- Connects the upright spine of a gait trainer's saddle lift to its guides and its screw.
- Datum: the centre of the lower guide pad.
- Rear side: two pads, 156 mm wide and 60 mm high, with centres at heights 0 and 280 mm. Each has eight M6 screws: two squares of 35 mm, centred 54 mm to either side. Both pads must lie in one plane.
- Between them the screw's nut block takes four M6 screws, 32.5 mm to either side, at heights 130 and 150 mm.
- Front side: a steel box tube, 50 mm wide, runs up the middle past the whole part and is joined to it for good.
- Side walls stand 81 mm to either side.
- Load: 1,350 N, 0.95 m ahead of the guides.
- An earth lead ends here. 30 a year.

1,350 N x 0.95 m over the 280 mm between the pads puts 4.6 kN on each pad. That force has to get from the tube's edge, 25 mm from the middle, out to the guides at 54 mm.

I use 8 mm S235, which welds straight to the tube. Taken alone, 7 mm of plate 60 mm high sees 2.3 kN x 29 mm over 0.49 cm³, about 136 MPa, and the pads behind it help.

Welding pulls the plate out of flat. So the outline is laser-cut first, and after welding a 1 mm seat for each pad is milled, both in one plane; that is where the eighth millimetre goes. The pad holes are drilled then too. On the unmilled face the nut block could force the nut out of line with its screw. So it gets a third seat, 1 mm deep in the same plane, across the full width from height 118 to 162 mm. A 1 mm shim between plate and block keeps the nut in its place.

The plate is 156 mm wide at the pads and 88 mm between them, enough for the nut block's screws, whose heads pass beside the tube. They clear it by only 2.5 mm, so the weld is left out there, from height 120 to 160 mm. An M4 thread takes the earth lead. Two upright slots lie on the centre line.

The model, in FreeCAD:

```python
"""Lift plate. x = 0 is its middle, y = 0 its rear face before milling, with y to the rear and z up. The centre of the lower pad, the brief's datum, lies at z = 440."""

import math
import FreeCAD as App
import Part
from FreeCAD import Vector

CLEAR = {3: 3.4, 4: 4.5, 5: 5.5, 6: 6.6, 8: 9, 10: 11, 12: 13.5}  # ISO 273 medium clearance holes


def square(side, u=0, v=0):
    return [(u + i * side / 2, v + j * side / 2) for i in (-1, 1) for j in (-1, 1)]


BLOCK_HOLES = 35
LIFT_RAIL_X = 54
LIFT_BLOCKS_Z = (440, 720)
PAD = (156, 28, 60)
PAD_SEAT = 1
LIFT_PLATE_T = 8
NUT_Z = 560
NUT_SEAT_Z = (NUT_Z - 2, NUT_Z + 42)  # the nut block is 40 mm high
NUT_BLOCK_SCREWS = [(s * 32.5, z) for s in (-1, 1) for z in (10, 30)]
EARTH_AT = {"lift": (-LIFT_RAIL_X, LIFT_BLOCKS_Z[0])}


def corner(before, at, after):
    """Start, middle and end of the arc that rounds a corner (u, v, radius)."""
    p = Vector(at[0], 0, at[1])
    a = (Vector(before[0], 0, before[1]) - p).normalize()
    b = (Vector(after[0], 0, after[1]) - p).normalize()
    half = a.getAngle(b) / 2
    reach = at[2] / math.tan(half)
    return p + a * reach, p + (a + b).normalize() * (at[2] / math.sin(half) - at[2]), p + b * reach


def outline(points):
    """A face through rounded corners (u, v, radius)."""
    arcs = [corner(points[k - 1], p, points[(k + 1) % len(points)]) for k, p in enumerate(points)]
    edges = []
    for arc, following in zip(arcs, arcs[1:] + arcs[:1]):
        edges.append(Part.Arc(*arc).toShape())
        edges.append(Part.LineSegment(arc[-1], following[0]).toShape())
    return Part.Face(Part.Wire(edges))


def both_sides(points):
    """The right half of an outline, followed by its mirror image."""
    return points + [(-p[0], *p[1:]) for p in points[::-1]]


def block(xs, ys, zs):
    return Part.makeBox(*(b - a for a, b in (xs, ys, zs)), Vector(xs[0], ys[0], zs[0]))


def holes(d, points):
    """Cutters for round holes through the plate."""
    return [Part.makeCylinder(d / 2, LIFT_PLATE_T + 2, Vector(x, 1, z), Vector(0, -1, 0)) for x, z in points]


def slots(d, play, points):
    """Cutters for upright slots through the plate."""
    r, h = d / 2, play / 2
    cutters = []
    for x, z in points:
        a, b = Vector(x + r, 1, z - h), Vector(x + r, 1, z + h)
        c, e = Vector(x - r, 1, z + h), Vector(x - r, 1, z - h)
        wire = Part.Wire([
            Part.LineSegment(a, b).toShape(),
            Part.Arc(b, Vector(x, 1, z + h + r), c).toShape(),
            Part.LineSegment(c, e).toShape(),
            Part.Arc(e, Vector(x, 1, z - h - r), a).toShape(),
        ])
        cutters.append(Part.Face(wire).extrude(Vector(0, -LIFT_PLATE_T - 2, 0)))
    return cutters


PAD_SCREWS = [p for s in (-1, 1) for p in square(BLOCK_HOLES, s * LIFT_RAIL_X)]

low, high, half = LIFT_BLOCKS_Z[0] - PAD[2] / 2, LIFT_BLOCKS_Z[1] + PAD[2] / 2, PAD[0] / 2
plate = outline(both_sides([(half, low, 4), (half, low + 62, 8), (44, low + 95, 20), (44, high - 95, 20), (half, high - 62, 8), (half, high, 4)])).extrude(Vector(0, -LIFT_PLATE_T, 0))
cutters = holes(CLEAR[6], [(x, z + v) for x, v in PAD_SCREWS for z in LIFT_BLOCKS_Z] + [(x, NUT_Z + v) for x, v in NUT_BLOCK_SCREWS])
cutters += holes(4, [EARTH_AT["lift"]])
cutters += slots(34, 36, [(0, z) for z in (515, 645)])
plate = plate.cut(cutters)
for z in LIFT_BLOCKS_Z:
    plate = plate.cut(block((-half, half), (-PAD_SEAT, 0), (z - PAD[2] / 2, z + PAD[2] / 2)))
plate = plate.cut(block((-half, half), (-PAD_SEAT, 0), NUT_SEAT_Z))  # in the pads' plane; a 1 mm shim fills it

result = plate
Part.show(result)
```
